An arrester's column is stacked from 21 bought ceramic blocks and some metal pieces, then clamped between two end fittings. The blocks vary, and even a picked set can be up to 4 mm longer or shorter than nominal. The clamp force depends on that length, so we need a part that brings each column within 0.5 mm of nominal.

It goes in at the column's ends, between a block's metallised face and a solid aluminium piece, both 64 mm across. Tie rods leave a free circle of 66 mm. The clamp is 100 kN, and surges of 10 kA pass through. A typical core takes four; allow for none to eight. That is about 8,000 a year.

Steps of 1 mm bring any column within 0.5 mm of its length, so one thickness is enough and the store keeps a single part. It is a plain disc of 1 mm aluminium 5052 sheet, laser-cut and tumbled to take off the burr.

The disc has the full 64 mm diameter of its neighbours. That spreads the clamp over 3,217 mm², or 31 MPa, and leaves no uncovered ring at the edge of the brittle block. It also stays 1 mm clear of the rods.

The part in OpenSCAD (millimetres):

```openscad
// Shim.

$fn = 192;

BLOCK_D = 64;
SHIM_T = 1;

cylinder(h = SHIM_T, d = BLOCK_D);
```
